- Keeps the balls of a thin, flexing ball bearing evenly spaced.
- Balls: 23 of 4 mm on a 38 mm circle. Their middle plane is the datum.
- Bearing rings: the inner one is 34.8 mm outside, the outer one 41.2 mm inside, and both end 2.25 mm either side of the datum. In use the bearing is bent oval, so rings and balls move 0.2 mm in and out twice a turn.
- The cage is fitted last, from behind, with the balls already in place.
- Behind: a steel rim of 38 mm diameter, 3.6 mm from the datum, turning with the inner ring.
- Runs in grease at about 1,550 rpm, up to 70 °C.
- 6,000 a year.

Since the balls are in place first, the cage is a comb: a ring behind the balls with prongs that reach forward between them. The pockets are open at the front and have no undercut, so the cage pushes straight on and the mould's core draws straight out. Glass-filled PA6 keeps the thin prongs stiff.

The ring is 2 mm thick radially. That leaves 0.6 mm to each bearing ring, or 0.4 mm once the oval has taken its 0.2 mm.

Pockets of 4.3 mm give the balls 0.15 mm all round, and about 0.9 mm of material remains between neighbours.

The prongs reach 1.4 mm past the balls' middle. The back lies 3.1 mm behind it, 0.5 mm from the steel rim. If the cage slides back to the rim, the prongs still reach 0.9 mm past the middle, so it can't come off the balls. Walls and pockets have 1° of draft.

The model, in CadQuery:

```python
"""Cage. A comb, about the balls' middle plane. Its pockets are open, without undercut: it lies between the balls and the hub's rim."""

from math import cos, radians, sin, tan
import cadquery as cq

BALL_CIRCLE = 38
BALLS = 23
CAGE_T, CAGE_TIP, POCKET_D = 2, 1.4, 4.3
CAGE_BACK, CAGE_DRAFT = 3.1, 1

pitch_r = BALL_CIRCLE / 2
pocket_r = POCKET_D / 2
draft = tan(radians(CAGE_DRAFT))
tip_t = CAGE_T - 2 * (CAGE_BACK + CAGE_TIP) * draft

ring = (
    cq.Workplane("XZ")
    .polyline(
        [
            (pitch_r - CAGE_T / 2, -CAGE_BACK),
            (pitch_r + CAGE_T / 2, -CAGE_BACK),
            (pitch_r + tip_t / 2, CAGE_TIP),
            (pitch_r - tip_t / 2, CAGE_TIP),
        ]
    )
    .close()
    .revolve(360, (0, 0, 0), (0, 1, 0))
)

# A pocket: round below the balls' middle plane, drafted open above it
pocket = (
    cq.Workplane("XZ")
    .moveTo(0, -pocket_r)
    .threePointArc(
        (pocket_r * sin(radians(45)), -pocket_r * cos(radians(45))),
        (pocket_r, 0),
    )
    .lineTo(pocket_r + CAGE_TIP * draft, CAGE_TIP)
    .lineTo(0, CAGE_TIP)
    .close()
    .revolve(360, (0, 0, 0), (0, 1, 0))
    .val()
)
pockets = (
    cq.Workplane("XY")
    .polarArray(pitch_r, 0, 360, BALLS)
    .eachpoint(lambda loc: pocket.moved(loc))
)

result = ring.cut(pockets)
```
